Design the plug that shuts the pressure end of a hydraulic door closer's barrel. The barrel is aluminium, 40 mm outside and bored 32 mm, and its mouth will be machined to suit your plug.

The piston goes in through this mouth before the plug does. It carries a soft PTFE ring that measures up to 32.7 mm until it has been sized, and nothing may scratch it. With the door shut, the piston's face stands 12 mm in from the barrel's end and must not touch the plug.

Oil pressure reaches 6.3 MPa when somebody forces the door shut. The plug must not leak, must finish flush with the barrel's end because it is in plain view, and has to come out for repair. 50,000 a year.

The soft ring decides the thread. M34x1 leaves its crests in the barrel at 33 mm, clear of a 32.7 mm ring; with a 1.5 mm pitch they would stand at 32.5 mm and cut it.

The plug is turned from 6061-T6 bar, 10 mm long, which leaves 2 mm to the piston. Pressure acts on the seal's 35.2 mm bore: 6.3 × 973 = 6.1 kN. About 4 mm of full thread carries that at roughly 30 MPa in shear.

The seal lies outside the thread, so oil in the thread can't get out. It is a 32x2 O-ring in a 2.7 mm groove, squeezed by a fifth in its bore. A flange 37 mm across and 1.2 mm thick sets the depth and lies flush in a recess. Two 4 mm holes, 24 mm apart, take a pin spanner and don't go through.

The model, in OpenSCAD:

```openscad
// End plug. Sits flush in the barrel

$fn = 96;

PLUG_THREAD = 34;
PLUG_L = 10;
PLUG_FLANGE_D = 37;
PLUG_FLANGE_L = 1.2;
PLUG_LAND_D = 35.1;
PLUG_GROOVE_D = 32;
PLUG_GROOVE = [2.2, 4.9];
PLUG_SPANNER = [12, 4, 4];

eps = 0.01;

// A hole along -z from the origin, ending in a 118 degree point.
module drilled(d, depth) {
    point = d / 2 / tan(59);
    rotate_extrude()
        polygon([[0, eps], [0, -depth - point], [d / 2, -depth], [d / 2, eps]]);
}

module plug() {
    groove = PLUG_GROOVE_D / 2;
    thread = PLUG_THREAD / 2;
    land = PLUG_LAND_D / 2;
    flange = PLUG_FLANGE_D / 2;

    rotate_extrude()
        polygon([
            [0, -PLUG_L],
            [groove, -PLUG_L],
            [thread, -PLUG_L + 1],
            [thread, -PLUG_GROOVE[1]],
            [groove, -PLUG_GROOVE[1]],
            [groove, -PLUG_GROOVE[0]],
            [land, -PLUG_GROOVE[0]],
            [land, -PLUG_FLANGE_L],
            [flange, -PLUG_FLANGE_L],
            [flange, -0.3],
            [flange - 0.3, 0],
            [0, 0]
        ]);
}

difference() {
    plug();
    for (x = [PLUG_SPANNER[0], -PLUG_SPANNER[0]])
        translate([x, 0, 0])
            drilled(PLUG_SPANNER[1], PLUG_SPANNER[2]);
}
```
